A safety valve's setting is sealed with a copper wire of two twisted 0.5 mm strands, and this part ties that wire to the valve's round barrel. It is pressed radially into a 3.5 mm H7 hole in the 18.5 mm barrel, with a 4 mm seat sunk 0.3 mm below the surface and ending in a 118° cone; the hole opens into an 11 mm bore where a piston slides, so nothing may reach that bore. The wire runs parallel to the barrel's axis and is threaded past a locknut whose corners reach 10.75 mm from that axis, and a 100 N pull in the same direction may act anywhere on the part; 100,000 are needed a year.

The wire has to pass outside the locknut, so I put a 1.8 mm eye 2.8 mm above the barrel. Its inner edge is then 11.15 mm from the valve's axis, clear of the nut's corners, and the wire threads straight through. The head is 4 mm across and 5 mm high, which leaves 1.1 mm of brass on each side of the eye.

Below it, a 3.53 mm spigot is up to 0.03 mm tight in the hole, with a short lead-in. The coned shoulder sets the depth: the spigot ends 3.5 mm below the barrel's surface, in a 3.75 mm wall, so it stays 0.25 mm short of the piston's bore.

With 100 N at the tip, the spigot bends at 100 × 5.4 / 4.3 = 126 MPa, which drawn C360 brass stands. The peg is turned from 4 mm bright rod, so the head needs no turning to diameter, and the eye is drilled in a jig.

The part in CadQuery (millimetres):

```python
"""Peg."""

from math import radians, tan
import cadquery as cq

EDGE = 0.3
DRILL_POINT = 118
PEG_SINK = 0.3
PEG_D, PEG_H, EYE_D, EYE_Z = 4, 5, 1.8, 2.8
SPIGOT_D, SPIGOT_END, SPIGOT_LEAD = 3.53, 3.5, 0.3  # pressed in to its shoulder; it ends short of the piston's bore


def half(*points):
    """Half a section, from (diameter, height) pairs."""
    return [(d / 2, z) for d, z in points]


def point_depth(d):
    """Depth of a drill's cone."""
    return d / 2 / tan(radians(DRILL_POINT / 2))


peg = (
    cq.Workplane("XZ")
    .polyline(
        half(
            (0, PEG_H),
            (PEG_D - 2 * EDGE, PEG_H),
            (PEG_D, PEG_H - EDGE),
            (PEG_D, -PEG_SINK),
            (SPIGOT_D, -PEG_SINK - point_depth(PEG_D - SPIGOT_D)),  # the shoulder has its seat's cone
            (SPIGOT_D, -SPIGOT_END + SPIGOT_LEAD),
            (SPIGOT_D - SPIGOT_LEAD, -SPIGOT_END),
            (0, -SPIGOT_END),
        )
    )
    .close()
    .revolve(360, (0, 0, 0), (0, 1, 0))
)
eye = cq.Workplane("XZ").center(0, EYE_Z).circle(EYE_D / 2).extrude(PEG_D, both=True)

result = peg.cut(eye)
```
